Halfway up a stacker's mast, a front column and a thinner rear upright must be joined on each side. The same joint holds the end of a crosswise bar, to which the lifting chain's fixed end is anchored.

Take the column's axis at the bar's mid-height as the datum.

- Column: 35 mm tube. Upright: 27 mm tube, its axis 117 mm behind. Both touch one vertical plane, 17.5 mm inboard of the datum.
- Crosswise bar: rectangular tube 30 mm wide and 50 mm high, centred 71 mm behind the datum. It is cut to suit the joining piece.
- Chain pull: 5.4 kN upwards at the bar's middle, shared by both sides.
- Carriage rollers run along the column, and their bolt heads pass 3 mm outboard of the common plane. Nothing may stand in their way.
- A carriage beam passes 55 mm in front of the datum.
- All parts are steel, used indoors. 4,000 joints a year.

Both tubes touch the same plane, so a flat bar laid against them from inboard joins them without any shaping. It also keeps the joint wholly out of the rollers' path.

I laser cut it from 8 mm S355, 50 mm high to match the crosswise bar, whose end is welded to its inner face. The length is 143 mm. It ends 3.5 mm short of the column's front and 1.5 mm short of the upright's rear, so it doesn't show past the tubes. The corners have 2 mm radii.

Half the chain's pull, 2.7 kN, acts 71 mm along a span of 117 mm. The bending moment is 2,700 x 71 x 46 / 117 = 75 N·m. With a section modulus of 8 x 50² / 6 = 3,333 mm³ the stress is 23 MPa, so the thickness leaves ample strength for the twist from the bar's end. The piece is welded along the tubes and chromed with the mast.

The model, in FreeCAD:

```python
"""Tie. The origin is in the middle of its thickness, 21.5 mm inboard of the column's axis; x runs to the rear."""

import FreeCAD as App
import Part
from FreeCAD import Vector

TIE_H = 50
TIE_T = 8
TIE_X = (-14, 129)

tie = Part.makeBox(
    TIE_X[1] - TIE_X[0], TIE_T, TIE_H, Vector(TIE_X[0], -TIE_T / 2, -TIE_H / 2)
)
corners = [
    e
    for e in tie.Edges
    if abs(e.Vertexes[0].Y - e.Vertexes[1].Y) > TIE_T / 2
]
tie = tie.makeFillet(2, corners)

result = tie
Part.show(result)
```
